A corrugated cable conduit enters the elbow of a welding robot through a bought nylon fitting. The housing has only a plain opening, so a part is needed between the two.

- Housing: cast aluminium wall with a flat face, left as cast, a bored Ø33 mm opening, and four M4 threads on a 34 mm square round it.
- Fitting: thread M32 × 1.5, 8 mm long, with a Ø34 cuff that seats outside.
- The conduit flexes with every movement of the elbow and tugs at the fitting.
- Dust and weld spatter outside; the joint gets liquid gasket.
- The M4 screw heads, Ø7, must be reachable with the fitting in place.
- Yearly need: 400.

The simplest link is a flat plate with the fitting's thread in its middle. It can be changed if the thread is damaged, and the casting is spared.

I make it from 4 mm mild steel. That gives the M32 × 1.5 thread 4 / 1.5 = 2.7 turns, and the rest of the fitting's 8 mm passes into the Ø33 opening. The laser cuts the outline, the screw holes and a pilot hole, which is then bored and tapped, because a thread needs a rounder, cleaner hole than the beam leaves.

The outline is 46 mm square with 5 mm corners. The four Ø4.5 holes lie 24 mm from the centre, so a Ø7 head clears the cuff by 3.5 mm. Paint keeps rust off.

The part in CadQuery (millimetres):

```python
"""Inlet plate."""

import cadquery as cq

CLEAR = {3: 3.4, 4: 4.5, 5: 5.5, 6: 6.6, 8: 9, 10: 11, 12: 14}  # clearance holes


def grid(xs, ys):
    return [(x, y) for x in xs for y in ys]


INLET_W, INLET_T, INLET_SPOTS = 46, 4, grid((-17, 17), (-17, 17))
FITTING_THREAD = (32, 1.5)

plate = (
    cq.Workplane("XY")
    .rect(INLET_W, INLET_W)
    .extrude(INLET_T)
    .edges("|Z")
    .fillet(5)
)
plate = plate.cut(cq.Workplane("XY").circle(FITTING_THREAD[0] / 2).extrude(INLET_T))
plate = plate.cut(
    cq.Workplane("XY").pushPoints(INLET_SPOTS).circle(CLEAR[4] / 2).extrude(INLET_T)
)

result = plate
```
